- Takes one rear fixing screw of a drone's canopy down to a post inside, without letting water stand round the screw.
- Datum: canopy centre, x toward the tail, z up, mm.
- Skin: 1.3 thick, outside an ellipsoid with half axes 221, 146 and 123. It slopes about 42° here and has an upright hole 15 across at (104, -88).
- Post: 8 across, on the same upright line, top at z = 69.9, threaded M4 for 12 mm.
- Screw: M4 x 16, on a sealing washer 10 across that is squeezed to 1.25. It pulls about 35 N to press the canopy's gasket.
- The canopy is lowered blind, so the post has to find its place.
- 150 a year, used in rain.

Water decides the depth of this well. On a 42° slope a 12 mm well has one lip far lower than the other. I set its floor 3.8 mm above the post's top, level with that low lip, so rain runs out. The M4 x 16 screw then has about 11 mm in the post's thread.

From the skin's inside up, the outside is 14.5 across and cut flush with the skin. It stands in the skin's 15 mm hole and locates the part for bonding. A flange 33 across and 2 thick follows the skin's inside with a 0.2 mm glue gap and spreads the screw's pull.

Under the skin stands a stub 19 across, which below the floor holds a cone, 15 mm wide at its mouth and 9 at the top, 7 mm deep. It guides the 8 mm post in as the canopy comes down. The screw hole is 5.5 mm, which allows for bonding error. PA12 powder printing makes the slanted flange, the well and the cone at once, without a tool.

The part in CadQuery (millimetres):

```python
"""Left well."""

import math
import cadquery as cq

CLEAR = {2.5: 2.9, 3: 3.4, 4: 4.5, 5: 5.5, 6: 6.5, 12: 12.5, 16: 16.5}
PRINT_PLAY = 0.25


def polar(radius, angles):
    return [(radius * math.cos(math.radians(a)), radius * math.sin(math.radians(a))) for a in angles]


BELLY_Z = 355
BLOCK_H = 61
DOME, DOME_Z, SKIN = (221, 146, 123), 400, 1.3
WELL_Y, WELL_D, WELL_PLUG_D, REAR_WELL_X = 88, 12, 15, 104
REAR_FLOOR = 3.8
GUIDE_D = 15
GUIDE_L = 7
FRAME_GAP = 0.2
FRAME_T = 2
BOND_FLANGE = 7
TRAY_T = 1.9
POST_D = 8
POST_L = 52
TRAY_Z = BELLY_Z + BLOCK_H
TRAY_TOP = TRAY_Z + TRAY_T
WELL_H = TRAY_TOP + POST_L - DOME_Z


def oval(x, a, b):
    """An ellipse as one smooth closed curve, for lofts."""
    points = [cq.Vector(x, y * a, z * b) for y, z in polar(1, range(0, 360, 15))]
    edge = cq.Edge.makeSpline(points, periodic=True, parameters=list(range(len(points) + 1)))
    return cq.Wire.assembleEdges([edge])


def dome(inset=0):
    """The canopy's egg, solid."""
    a, b, c = (half - inset for half in DOME)
    sections = [oval(a * along, b * across, c * across) for across, along in polar(1, range(-85, 86, 10))]
    return cq.Workplane(obj=cq.Solid.makeLoft(sections))


def on_dome(x, y):
    """The height of the canopy's outside above x, y."""
    a, b, c = DOME
    return c * math.sqrt(1 - (x / a) ** 2 - (y / b) ** 2)


def well_plug(x, y):
    """It stands in the skin's hole, flush with its outside, and locates it."""
    return (
        cq.Workplane("XY", origin=(x, y, WELL_H))
        .circle(WELL_PLUG_D / 2 - PRINT_PLAY)
        .extrude(DOME[2] / 2)
        .intersect(dome())
    )


def screw_well(x, y, floor):
    """It drains over its lowest lip; the cone under it brings its post in line."""
    return (
        cq.Workplane("XZ", origin=(x, y, 0))
        .polyline([
            (0, WELL_H - GUIDE_L),
            (GUIDE_D / 2, WELL_H - GUIDE_L),
            (POST_D / 2 + 2 * PRINT_PLAY, WELL_H),
            (CLEAR[5] / 2, WELL_H),
            (CLEAR[5] / 2, WELL_H + floor),
            (WELL_D / 2, WELL_H + floor),
            (WELL_D / 2, DOME[2]),
            (0, DOME[2]),
        ])
        .close()
        .revolve(360, (0, 0, 0), (0, 1, 0))
    )


def bonded_boss(place, d, height):
    """A stub down from a place on the canopy, cut to the skin's inside, with a flange for the bond."""
    stub = cq.Workplane("XY", origin=place).circle(d / 2).extrude(-height)
    return (
        cq.Workplane("XY", origin=place)
        .circle(d / 2 + BOND_FLANGE)
        .extrude(height + 8, both=True)
        .cut(dome(SKIN + FRAME_GAP + FRAME_T))
        .union(stub)
        .intersect(dome(SKIN + FRAME_GAP))
    )


def make_right_well():
    """Sinks a rear screw to its post."""
    x, y = REAR_WELL_X, WELL_Y
    top = on_dome(x, y) + WELL_D
    return (
        bonded_boss((x, y, top), GUIDE_D + 2 * FRAME_T, top - WELL_H + GUIDE_L)
        .union(well_plug(x, y))
        .cut(screw_well(x, y, REAR_FLOOR))
    )


result = make_right_well().mirror("XZ")
```
